This is the left side of a belt conveyor lane. Datums: outer face, underside, drive drum's axis (79 mm up).

- **Drums:** 80 mm, ends 11 mm in from the outer face, shaft 25 mm. The idler runs in to 3,245 mm; the endless belt must then slip off sideways, with the lane off its frame, and end caps and return rollers taken off.
- **Bearing holder, outside:** tenon 62 x 15.92 mm, centred 57 mm behind the axis. It slides 1 mm each way and takes 39 N m, at peak 70 N m. Two M8 screws clamp it through the tenon to a nut plate inside the web.
- **Six cross members, under the belt's bed:** they stand 54 mm up, 105, 943, 1,161, 1,999, 2,217 and 3,055 mm behind the axis, with M5 threads 28 mm in from below and 107 mm up from the side.
- **Take-up block:** 6.5 mm thick, between 54 and 96 mm up, sliding lengthwise. Its screw pushes on a stop bar inside the web, held by two M6 screws 3,020 mm behind the axis, 68 and 88 mm up.
- **End caps and two return rollers, on the sole:** held from its slot, 11 mm in, by M4 screws 14 and 38 mm from each end, and 1,100 and 2,200 mm behind the axis.
- **Frame below, sensors outside:** M6 slot nuts, movable anywhere.
- **Belt:** its top is 121 mm up, its edge 15 mm in. Pots bridging two lanes must clear the profile by 2 mm.

Warm, dusty air. 80 a year, and 80 of the opposite hand.

Ledge, sliding channel and two nut slots all run lengthwise, so one extruded section in 6063-T6 brings them without added pieces. Turned end for end, it also serves the opposite hand: 160 x 3.245 m is about 520 m a year, enough to carry a die.

The section is 119 mm high, 2 mm below the belt's top, on a 3 mm web. A ledge at 54 mm carries the cross members. Its lip and the web form a 7.3 mm channel for the 6.5 mm take-up block. The 13 mm head and the 22 x 12 mm sole each hold a T-slot 9 mm deep. The cross members' M5 screws sit in the side slot, and the M4 screws of caps and rollers in the sole's. With cap heads, no 20 mm nut could pass them, or be centred within 14 mm of one. So these are countersunk screws, ISO 10642, flush with the slots' floors: the M5 head takes 3.1 mm of a 4 mm wall, the M4 head 2.5 mm of 3 mm, and the nuts, which reach only 8.2 mm deep, pass 0.8 mm clear of them. Pockets in the slots' lips, 11.5 mm at the M5 screws and 9.5 mm at the M4 ones, let the heads in, and still hold the 16 mm wide nuts on both sides. The nuts go in at the profile's ends, before the caps.

At 3,245 mm the profile ends level with the run-in idler's axis, so the belt passes over it. For 43 mm at each end, head and ledge are cut back to 10 mm from the outer face, which clears the drum's end by 1 mm and its rim by 3 mm. The tenon's slot, 64 x 16 mm, gives the 1 mm of travel each way. It is milled after anodising, so it keeps its size.

The model, in FreeCAD:

```python
"""Side profile left. x (u in names) runs inward from the outer face, z (v) up from the underside, and y along from the drive drum's axis.

Places from which DRUM_Y is taken off count from the lane's nose, 85 mm before that axis; BELT_TOP, DRUM_Z and PROFILE_Z count from the floor.
"""

import math

import FreeCAD as App
import Part
from FreeCAD import Vector

CENTRES = 3300
CAP_L = 85
TAKE_UP_IN = 55
DRUM_Y, IDLER_Y, MIDDLE_Y = CAP_L, CAP_L + CENTRES, CAP_L + CENTRES / 2
PROFILE_END = IDLER_Y - TAKE_UP_IN  # with the idler run in to here, the endless belt passes over the profile and both drums
BELT_TOP = 810
BELT_T = 2
CAP_EDGE_R = 4
DRUM_D = 80
DRUM_Z = BELT_TOP - BELT_T - DRUM_D / 2
PROFILE_L, PROFILE_H, PROFILE_T, PROFILE_Z = PROFILE_END - DRUM_Y, 119, 13, 689  # its top is level with the bed, clear of a pot that bridges both belts
WEB_T, HEAD_V, SOLE_W, SOLE_H = 3, 96, 22, 12  # inner side
LEDGE_W, LEDGE_V, LEDGE_T, GUIDE_U, GUIDE_T, GUIDE_V = 34, 54, 4, 10.3, 2, 60  # the ledge, and its lip that guides the take-up
RAMP_W, RAMP_H = 6, 3  # the head falls away beside the belt's edge
DRUM_ROOM_U, DRUM_ROOM_L = 10, 43  # head and ledge are cut back at the drums
SLOT_MOUTH, SLOT_LIP, SLOT_W, SLOT_DEPTH = 8.2, 2.2, 16.5, 9  # T-slot B8
SIDE_SLOT_V, SOLE_SLOT_U = 107, SOLE_W / 2
DRUM_V = DRUM_Z - PROFILE_Z
BED_SET_BACK = 27
MEMBER_SCREW_U = 28
NIP_BACK = 50
NIP_SPARE = 4
BED_Y0, BED_Y1, BED_SECTIONS, BED_JOINT = DRUM_Y + BED_SET_BACK, PROFILE_END - NIP_BACK - NIP_SPARE, 3, 4
BED_PITCH = (BED_Y1 - BED_Y0 + BED_JOINT) / BED_SECTIONS
BED_MEMBER_YS = (78, 916)
BED_YS = [BED_Y0 + BED_PITCH * k for k in range(BED_SECTIONS)]
MEMBER_YS = [start + y for start in BED_YS for y in BED_MEMBER_YS]
ROLLER_YS = [MIDDLE_Y - 550, MIDDLE_Y + 550]
CAP_SCREW_YS = (14, 38)
SHAFT_NOTCH_D = 32
STOP_SCREW_Y = 3105
STOP_SCREW_VS = (68, 88)
TENON_Y = 57
TENON_L = 62
TENON_W = 16
TENON_SLOT_L = TENON_L + 2  # the holder slides 1 each way, to set the drum square
CLEARANCE = {3: 3.4, 4: 4.5, 5: 5.5, 6: 6.6, 8: 9, 10: 11}
COUNTERSUNK = {4: (9, 9.5), 5: (11.2, 11.5)}  # diameters of the countersink for an ISO 10642 head, and of its pocket in the slot's lips
EDGE_BREAK = 0.4  # on cut edges that a hand meets
X = Vector(1, 0, 0)
DOWN = Vector(0, 0, -1)
UP = Vector(0, 0, 1)


def outline(points):
    """A closed outline in the XZ plane; a third number rounds that corner."""
    corners = []
    for i, p in enumerate(points):
        before, at, after = [Vector(q[0], 0, q[1]) for q in (points[i - 1], p, points[(i + 1) % len(points)])]
        if len(p) == 3:
            radius = p[2]
            a = (before - at).normalize()
            b = (after - at).normalize()
            half = a.getAngle(b) / 2
            setback = radius / math.tan(half)
            middle = at + (a + b).normalize() * (radius / math.sin(half) - radius)
            corners.append((at + a * setback, middle, at + b * setback))
        else:
            corners.append((at,))
    edges = []
    for corner, following in zip(corners, corners[1:] + corners[:1]):
        if len(corner) == 3:
            edges.append(Part.Arc(*corner).toShape())
        edges.append(Part.LineSegment(corner[-1], following[0]).toShape())
    return Part.Face(Part.Wire(edges))


def both_sides(half):
    """The points of a half outline, and their mirror images."""
    return [*half, *[(-p[0], *p[1:]) for p in reversed(half)]]


def screw_hole(d, depth, point, way):
    """A clearance hole for that thread, from the point along the way."""
    return Part.makeCylinder(CLEARANCE[d] / 2, depth, point, way)


def flush_seat(d, point, way):
    """A countersink of 90 degrees in a slot's floor, and the head's pocket, from the slot's mouth along the way; slot nuts pass over the head."""
    head, pocket = COUNTERSUNK[d]
    depth = (head - CLEARANCE[d]) / 2
    countersink = Part.makeCone(head / 2, CLEARANCE[d] / 2, depth, point + way * SLOT_DEPTH, way)
    return Part.makeCylinder(pocket / 2, SLOT_DEPTH, point, way).fuse(countersink)


T_SLOT = both_sides([(SLOT_MOUTH / 2, 0), (SLOT_MOUTH / 2, SLOT_LIP), (SLOT_W / 2, SLOT_LIP),
                     (SLOT_W / 2, SLOT_DEPTH - (SLOT_W - SLOT_MOUTH) / 2), (SLOT_MOUTH / 2, SLOT_DEPTH)])

along = Vector(0, PROFILE_L, 0)
part = outline([(0, 0, 2), (SOLE_W, 0, 1), (SOLE_W, SOLE_H, 1), (WEB_T, SOLE_H), (WEB_T, LEDGE_V - LEDGE_T, 1),
                (LEDGE_W, LEDGE_V - LEDGE_T, 1), (LEDGE_W, LEDGE_V, 1), (GUIDE_U + GUIDE_T, LEDGE_V), (GUIDE_U + GUIDE_T, GUIDE_V, 0.5),
                (GUIDE_U, GUIDE_V, 0.5), (GUIDE_U, LEDGE_V), (WEB_T, LEDGE_V), (WEB_T, HEAD_V), (PROFILE_T, HEAD_V, 0.5),
                (PROFILE_T, PROFILE_H - RAMP_H, 1), (PROFILE_T - RAMP_W, PROFILE_H, 4), (0, PROFILE_H, CAP_EDGE_R)]).extrude(along)
part = part.cut(outline([(depth, SIDE_SLOT_V + side) for side, depth in T_SLOT]).extrude(along))
part = part.cut(outline([(SOLE_SLOT_U + side, depth) for side, depth in T_SLOT]).extrude(along))

for y in (0, PROFILE_L):
    part = part.cut(Part.makeBox(LEDGE_W, 2 * DRUM_ROOM_L, PROFILE_H, Vector(DRUM_ROOM_U, y - DRUM_ROOM_L, LEDGE_V - LEDGE_T)))

for y, s in ((0, 1), (PROFILE_L, -1)):  # the outer face's sawn edges, at the caps' joints
    corner = Vector(0, y, 0)
    triangle = Part.makePolygon([corner, Vector(EDGE_BREAK, y, 0), Vector(0, y + s * EDGE_BREAK, 0), corner])
    part = part.cut(Part.Face(triangle).extrude(Vector(0, 0, PROFILE_H)))

part = part.cut(Part.makeCylinder(SHAFT_NOTCH_D / 2, WEB_T, Vector(0, 0, DRUM_V), X))

# behind the bearing holder
y0, y1 = TENON_Y - (TENON_SLOT_L - TENON_W) / 2, TENON_Y + (TENON_SLOT_L - TENON_W) / 2
z0, z1 = DRUM_V - TENON_W / 2, DRUM_V + TENON_W / 2
tenon_slot = Part.Wire([
    Part.LineSegment(Vector(0, y0, z0), Vector(0, y1, z0)).toShape(),
    Part.Arc(Vector(0, y1, z0), Vector(0, y1 + TENON_W / 2, DRUM_V), Vector(0, y1, z1)).toShape(),
    Part.LineSegment(Vector(0, y1, z1), Vector(0, y0, z1)).toShape(),
    Part.Arc(Vector(0, y0, z1), Vector(0, y0 - TENON_W / 2, DRUM_V), Vector(0, y0, z0)).toShape(),
])
part = part.cut(Part.Face(tenon_slot).extrude(X * WEB_T))

part = part.cut([screw_hole(6, WEB_T, Vector(0, STOP_SCREW_Y - DRUM_Y, v), X) for v in STOP_SCREW_VS])

# for the cross members' side screws, whose heads lie flush with the slot's floor
places = [Vector(0, y - DRUM_Y, SIDE_SLOT_V) for y in MEMBER_YS]
part = part.cut([screw_hole(5, PROFILE_T, place, X) for place in places])
part = part.cut([flush_seat(5, place, X) for place in places])

part = part.cut([screw_hole(5, LEDGE_T, Vector(MEMBER_SCREW_U, y - DRUM_Y, LEDGE_V), DOWN) for y in MEMBER_YS])

sole_screw_ys = [*CAP_SCREW_YS, *[PROFILE_L - y for y in CAP_SCREW_YS], *[y - DRUM_Y for y in ROLLER_YS]]
part = part.cut([screw_hole(4, SOLE_H - SLOT_DEPTH, Vector(SOLE_SLOT_U, y, SOLE_H), DOWN) for y in sole_screw_ys])
part = part.cut([flush_seat(4, Vector(SOLE_SLOT_U, y, 0), UP) for y in sole_screw_ys])

result = part.removeSplitter()
Part.show(result)
```
